The two uprights of a tilting rotary table have flat machined tops, on which coolant and chips fall. Design one cover that fits both.

Stand at the cradle, facing an upright. The datum is the middle of the top's near edge. The top is 115 mm deep and 175 mm wide. The oil filler, a G1/4 thread with a vent plug sunk into it, is 58 mm in on the centre line. An M10 lifting thread is 58 mm in and 48 mm to the right. Both must stay usable with the cover on. For the cover's screws, each top has four M4 threads, 9 and 106 mm in and 74 mm to either side of the centre line.

Sheets 1.5 mm thick cover the uprights' sides, with one exception. Behind the drive upright lies the roof of a sheet box, level with the top and 0.5 mm away from it. The cover should hide these joints. At the far edge, each upright meets a box.

The cover carries no load. With two on each table, that makes 600 a year.

Both tops look the same from the cradle, so a single flat plate serves either upright when turned half round. I have it laser-cut from 1.5 mm DC01 steel, tumbled and powder coated.

Its width comes from the joints at the sides. The casting's 175 mm and a 1.5 mm sheet on each side make 178 mm, so the cover ends flush with the side sheets and lies over their upper edges. Behind the drive upright the same overhang bridges the 0.5 mm gap and laps 1 mm onto the box's roof. In depth the plate stops at 114.5 mm, 0.5 mm short of the far edge.

A 15 mm hole gives access to the sunk G1/4 plug, whose thread is 13.2 mm across. A 13 mm hole lets an M10 lifting thread through. Oil can be filled and the upright lifted without removing the cover. Four M4 button screws hold it near its corners.

The model, in CadQuery:

```python
"""Top cover."""

import cadquery as cq

LENGTH = 115
TILT_WHEEL = 58
COVER_T = 1.5
SIDE = 89
CLEAR = {3: 3.2, 4: 4.5, 5: 5.5, 6: 6.6, 8: 9, 10: 11}

TOP_TAPS = [(z, y) for y in (-74, 74) for z in (9, 106)]
FILLER = [(TILT_WHEEL, 0)]
LIFTING = [(TILT_WHEEL, -48)]

result = (
    cq.Workplane("XY")
    .box(LENGTH - 0.5, 2 * SIDE, COVER_T, centered=(False, True, False))
    .edges("|Z")
    .fillet(2)
)

for d, places in ((CLEAR[4], TOP_TAPS), (15, FILLER), (13, LIFTING)):
    result = (
        result.faces(">Z")
        .workplane(origin=(0, 0, 0))
        .pushPoints(places)
        .hole(d)
    )
```
